- Holds a welding torch to one side of a robot's last axis; 200 a year.
- Datum: centre of a round hub's face, 66 mm across; z points away from the hub.
- Hub, along x: M6 screws come through at 0 and 18; 4 mm dowel holes lie at −8 and 9. Four more screws, with 11 mm counterbores at x and y = ±17.7, must stay reachable.
- The torch's axis passes x = 160, z = 78, leaning 15.5° toward the hub's axis.
- The torch clamp's back is 39 mm from that axis. Its 8 mm tang lies at y = −8 to 0.
- Tang screws, M5, at (x, z): 93.7, 70.0; 114.7, 58.2; 109.6, 76.5. Tang dowels, 4 mm: 96.4, 60.4; 116.0, 68.4.
- Load: 70 N any way at the torch's axis. The torch must not shift.
- Heat and spatter.

The torch must stay where it was taught, so stiffness and exact seats matter more than strength. I mill the arm in one piece from 6061 bar; a welded one would warp.

It rises at 45° straight from hub to clamp, 32.5 mm deep and 16 thick. A pocket 3 mm deep in each flank takes weight from the middle, where it adds least stiffness in the arm's plane. Sideways, the two pockets cost that section 40% of its bending stiffness.

At the root the flanks blend out with a 4 mm radius to 24 mm, which just clears the counterbores of the hub's screws. The root's sharp end is cut back by 7 mm.

At the clamp the arm is halved to 8 mm, so the tang lies flush and the torch stays in the arm's middle plane. The weakest section there runs through a screw hole and a dowel hole: 70 N × 66 mm / 270 mm³ = 17 MPa.

Both ends have two 4 mm dowels, so a replaced arm puts the torch back in place; the screws only clamp.

CAD program (FreeCAD, mm):

```python
"""Bracket arm. The hub's face, which is the brief's datum, lies at z = 44 here; x and y are the same."""

import math
import FreeCAD as App
import Part
from FreeCAD import Vector

DOWEL, DOWEL_DEPTH = (4, 10), 5  # a dowel is pressed into one piece
PITCH = {2: 0.4, 2.5: 0.45, 3: 0.5, 4: 0.7, 5: 0.8, 6: 1, 8: 1.25, 20: 1.5}
CORE = {2: 1.6, 2.5: 2.05, 3: 2.5, 4: 3.3, 5: 4.2, 6: 5, 8: 6.8, 20: 18.5}
POINT = 0.3  # diameters that a drill's point is long
REAMER_ROOM = 0.6  # a blind reamed hole is drilled so much deeper than its pin goes
TOOL_FACE = 28
HUB_T = 16
ARM_SCREWS = (0, 18)
ARM_DOWELS = (-8, 9)
ARM_T, ARM_ANGLE, ARM_ROOT, ARM_KNEE, ARM_BROW = 16, 45, (-21, 25), (60, 90), (97, 99)
ARM_TOE, ARM_BLEND = 7, 4  # the root's sharp end is cut back so far; the flanks blend into the hub with this radius
BLEND_LAND = 1  # the blend ends on a land instead of a feather edge
RECESS, RECESS_AT, RECESS_DEPTH = (76, 17, 6), (38, 83), 3
TORCH_AT, TORCH_TILT = (160, 122), 15.5
CLAMP_L = 36
CLAMP_BACK = -39
TANG_L, TANG_SCREWS = 35, ((-66, 10), (-49, -7), (-49, 12))
TANG_DOWELS = ((-66, 0), (-45, 2.5))

UP = Vector(0, 0, 1)
ACROSS = Vector(0, 1, 0)


def drilled(at, along, d, depth):
    """The room of a blind hole. depth is that of the full diameter."""
    point = Part.makeCone(d / 2, 0, POINT * d, at + along * depth, along)
    return Part.makeCylinder(d / 2, depth, at, along).fuse(point)


def tapped(at, along, thread, depth, through=False):
    """A tapped hole is drawn at the major diameter."""
    room = Part.makeCylinder(thread / 2, depth, at, along)
    if through:
        return room
    return room.fuse(drilled(at, along, CORE[thread], depth + round(2.2 * PITCH[thread], 1)))


def doweled(at, along, d, depth):
    return drilled(at, along, d, depth + REAMER_ROOM)


def outline(points, y=0):
    """A face parallel to the XZ plane, from (x, z) points."""
    corners = [Vector(x, y, z) for x, z in points]
    return Part.Face(Part.makePolygon(corners + corners[:1]))


def edges_at(shape, *centres):
    return [e for e in shape.Edges if any(e.CenterOfMass.distanceToPoint(c) < 0.01 for c in centres)]


HUB_FACE = TOOL_FACE + HUB_T
TORCH = App.Placement(Vector(TORCH_AT[0], 0, TORCH_AT[1]), App.Rotation(Vector(0, 1, 0), -TORCH_TILT))  # on the torch's axis, at the middle of the clamp


def beside_torch(x, z):
    p = TORCH.multVec(Vector(x, 0, z))
    return p.x, p.z


def arm_outline():
    """(x, z) round the bracket arm."""
    slope = math.tan(math.radians(ARM_ANGLE))
    toe = ARM_ROOT[0] + ARM_TOE
    return [(toe, HUB_FACE), (ARM_ROOT[1], HUB_FACE), (ARM_ROOT[1] + ARM_KNEE[0], HUB_FACE + slope * ARM_KNEE[0]), ARM_BROW,
            beside_torch(CLAMP_BACK, -CLAMP_L / 2), beside_torch(CLAMP_BACK, CLAMP_L / 2), (ARM_ROOT[0] + ARM_KNEE[1], HUB_FACE + slope * ARM_KNEE[1]), (toe, HUB_FACE + slope * ARM_TOE)]


def lap_outline():
    """(x, z) round the half lap that takes the clamp's tang."""
    return [beside_torch(x, z) for x, z in ((CLAMP_BACK - TANG_L - 0.5, -30), (CLAMP_BACK + 5, -30), (CLAMP_BACK + 5, 35), (CLAMP_BACK - TANG_L - 0.5, 35))]


def bracket_arm_holes():
    return [*(tapped(Vector(x, 0, HUB_FACE), UP, 6, 12.1) for x in ARM_SCREWS),
            *(tapped(Vector(x, 0, z), ACROSS, 5, ARM_T / 2, through=True) for x, z in (beside_torch(*p) for p in TANG_SCREWS)),
            *(doweled(Vector(x, 0, HUB_FACE), UP, DOWEL[0], DOWEL_DEPTH) for x in ARM_DOWELS),
            *(doweled(Vector(x, 0, z), ACROSS, DOWEL[0], DOWEL_DEPTH) for x, z in (beside_torch(*p) for p in TANG_DOWELS))]


half_width = ARM_T / 2 + ARM_BLEND
part = outline(arm_outline(), -half_width).extrude(Vector(0, 2 * half_width, 0))
corners = [arm_outline()[k] for k in (2, -2, -1)]
part = part.makeFillet(RECESS[2], edges_at(part, *(Vector(x, 0, z) for x, z in corners)))

# the flanks, which leave the blends at the root
size = 2 * TORCH_AT[0]
flank = Part.makeBox(2 * size, size, size, Vector(-size, ARM_T / 2, HUB_FACE + BLEND_LAND))
flank = flank.makeFillet(ARM_BLEND, edges_at(flank, Vector(0, ARM_T / 2, HUB_FACE + BLEND_LAND)))
part = part.cut(flank).cut(flank.mirror(Vector(0, 0, 0), Vector(0, 1, 0)))

recess = Part.makeBox(RECESS[0], 2 * RECESS_DEPTH, RECESS[1], Vector(-RECESS[0] / 2, ARM_T / 2 - RECESS_DEPTH, -RECESS[1] / 2))
recess = recess.makeFillet(RECESS[2], [e for e in recess.Edges if e.BoundBox.YLength > RECESS_DEPTH])
recess.rotate(Vector(0, 0, 0), Vector(0, 1, 0), -ARM_ANGLE)
recess.translate(Vector(RECESS_AT[0], 0, RECESS_AT[1]))
part = part.cut(recess).cut(recess.translated(Vector(0, -ARM_T, 0)))

part = part.cut(outline(lap_outline()).extrude(Vector(0, -ARM_T, 0)))
for hole in bracket_arm_holes():
    part = part.cut(hole)

result = part.removeSplitter()
Part.show(result)
```
